Hand snips have to open by themselves after each cut. This spring sits at the handles' hinge and pushes the two blade tails apart. Datum: the hinge axis and the tool's mid-plane, x toward the grip.

- A sleeve on the hinge, 13 mm in diameter, is there to carry it, between walls 11 mm apart.
- Shut, the blade tails pass 10.5 mm either side of the axis.
- Each tail ends in a lobe of 7 mm radius, 10 mm thick. The lobe centres are at (21.7, ±24.4) open and (29, ±15) shut.
- Each lobe has a lug, 5.5 mm wide and 4 mm thick, facing the other. It is centred 3 mm forward of the lobe's centre.
- Wanted: 3 N at the grip, 130 mm from the hinge, so 390 N·mm at every opening.
- It must not slip off, and must stand rain and frequent cutting.
- 20,000 a year.

A torsion coil fits the space round the hinge. The wire is 1.8 mm spring steel on a 16.5 mm mean diameter. That makes the coil 18.3 mm outside, clear of the tails, and 14.7 mm inside, so it stays free of the sleeve as it winds up. About 4.4 turns at 1.9 mm pitch take 10.2 mm between the walls.

Each leg runs 31 mm back and ends in a hook that goes behind the lug and lies across the lobe, so it can't slip off.

The spring is bent 53 degrees further open than it sits. With the legs' flex counted, its rate is 428 N·mm per radian, which gives 396 N·mm open and 710 shut. A bend of 45 degrees would give only 336 open, 54 short of the 390 asked. The model shows the spring as it sits open, so the program states the 53 degrees as a number for the wire former. The wire sees about 1,240 MPa shut, before curvature, or about 1,350 with it. The wire must therefore be drawn spring wire of grade DH to EN 10270-1, the grade for moving loads, with a strength of about 2,000 MPa, of which 70%, or 1,400, is the usual limit under steady load. With curvature, each cut swings the stress between about 750 and 1,350 MPa. Such wire stands a swing from zero to about half its strength, or 1,000, a million times. On Goodman's line that allows 1,000 + 750 / 2 = 1,375 from 750, so it holds, but with little to spare.

It is formed on a wire former, stress-relieved, then blackened and oiled.

The part in CadQuery (millimetres):

```python
"""Spring."""

from math import atan2, cos, degrees, hypot, radians, sin, sqrt
import cadquery as cq

HINGE_X = 30  # from the blades' pivot bolt back to the hinge
PIN_X, PIN_Y = 59, 15  # from the same bolt to the lobes' centres, shut
HALF_OPEN = 21  # each handle's swing
LOBE_R = 7
WIRE = 1.8
COIL_D = 16.5
COIL_PITCH = 1.9
TURNS = 4
PRELOAD = 53  # degrees further open that the legs are bent when made; the spring is drawn as it sits
HOOK_R, HOOK_ANGLE = 3.6, 14  # each leg hooks round the lug and lies across its lobe, so far behind the lobe's crest
PIN = (PIN_X - HINGE_X, PIN_Y)
HOOK = (
    PIN[0] + (LOBE_R + WIRE / 2) * sin(radians(HOOK_ANGLE)),
    PIN[1] - (LOBE_R + WIRE / 2) * cos(radians(HOOK_ANGLE)),
)
LEG = sqrt(hypot(*HOOK) ** 2 - (COIL_D / 2) ** 2)
LEG_ANGLE = HALF_OPEN + degrees(atan2(HOOK[1], HOOK[0]) - atan2(COIL_D / 2, LEG))
WIND = 360 * TURNS + 180 - 2 * LEG_ANGLE
COIL_H = COIL_PITCH * WIND / 360

helix = cq.Wire.makeHelix(COIL_PITCH, COIL_H, COIL_D / 2, center=cq.Vector(0, 0, -COIL_H / 2))
coil = (
    cq.Workplane("XZ", origin=(COIL_D / 2, 0, -COIL_H / 2))
    .circle(WIRE / 2)
    .sweep(helix, isFrenet=True)
    .rotate((0, 0, 0), (0, 0, 1), 90 + LEG_ANGLE)
)

# centre lines of the upper and lower legs, each with its hook
upper_leg = (
    cq.Workplane("XZ", origin=(0, COIL_D / 2, 0))
    .moveTo(0, -COIL_H / 2)
    .lineTo(LEG - HOOK_R, -COIL_H / 2)
    .tangentArcPoint((HOOK_R, HOOK_R))
    .lineTo(LEG, COIL_H / 2)
    .wire()
    .rotate((0, 0, 0), (0, 0, 1), LEG_ANGLE)
)
lower_leg = upper_leg.rotate((0, 0, 0), (1, 0, 0), 180)

spring = coil
for leg, end in ((upper_leg, "<Z"), (lower_leg, ">Z")):
    coil_end = coil.faces("%PLANE").faces(end).val()
    spring = spring.union(cq.Workplane(obj=cq.Solid.sweep(coil_end, leg.val())))

result = spring
```
